A ball guide's carriage must not lose its balls when it is off the track, and the balls must find their way into the turn at each end. This part does both, one for each row.

Take the line through the centres of the two turns as datum. The turns are 94 mm apart. The 5 mm balls run along a line 6 mm out from the datum, and follow the turns at that radius. On their far side is the steel track, with a relief 2.5 mm wide in its root, whose bottom is 9.75 mm from the datum. The end caps reach 10.5 mm past the turns' centres and can be slotted to hold this part. Balls pass at 1.75 m/s, greased. The ball chain is fed in last, past this part. We need 2,000 a year.

Only the relief in the track's root is free, 2.5 mm wide, so the retainer is a wire: 0.8 mm stainless 304, bent.

The straight run lies 9.05 mm from the datum. That leaves 0.15 mm to the balls and 0.3 mm to the bottom of the relief, so the wire touches neither while the carriage is on the track. Off the track, the balls drop 0.15 mm and rest on it.

At each end the wire follows the turn for 55° at the same radius, so it leads the balls round until the cap has them. It then bends back at 1.5 mm radius into a short straight tip, which the cap's slot holds. The tips end 0.3 mm inside the caps, 114.4 mm apart.

A wire this thin also springs aside when the chain is fed in.

The part in CadQuery (millimetres):

```python
"""Ball retainer. y counts from the centres of the turns."""

import math
import cadquery as cq

BALL_D = 5
TURN_R = 6
TUBE_OUT = 2
RETURN_L = 12.5
WIRE_D, WIRE_TURN, WIRE_BEND = 0.8, 55, 1.5  # the retainer keeps the balls in the slider, and leads them into the turns
WIRE_R, WIRE_END = TURN_R + BALL_D / 2 + 0.15 + WIRE_D / 2, RETURN_L - TUBE_OUT - 0.3
SLIDER_X = 45


def wire_end(out=0):
    """Where the retainer follows a turn, and then bends back into the cap: the points of both arcs, out from its centre line."""
    turn = math.radians(WIRE_TURN)
    x, y = (WIRE_R + WIRE_BEND) * math.sin(turn), (WIRE_R + WIRE_BEND) * math.cos(turn)
    return ([((WIRE_R + out) * math.sin(a), (WIRE_R + out) * math.cos(a)) for a in (0, turn / 2, turn)],
            [(x - (WIRE_BEND - out) * math.sin(a), y - (WIRE_BEND - out) * math.cos(a)) for a in (turn, turn / 2, 0)])


(arc, bend), (left_arc, left_bend) = (
    [[(s * (SLIDER_X + TUBE_OUT + x), y) for x, y in points] for points in wire_end()] for s in (1, -1)
)
tip = (SLIDER_X + TUBE_OUT + WIRE_END, bend[-1][1])

path = (
    cq.Workplane("XY")
    .moveTo(-tip[0], tip[1])
    .lineTo(*left_bend[2])
    .threePointArc(left_bend[1], left_bend[0])
    .threePointArc(left_arc[1], left_arc[0])
    .lineTo(*arc[0])
    .threePointArc(arc[1], arc[2])
    .threePointArc(bend[1], bend[2])
    .lineTo(*tip)
    .wire()
)

result = cq.Workplane("YZ", origin=(-tip[0], tip[1], 0)).circle(WIRE_D / 2).sweep(path)
```
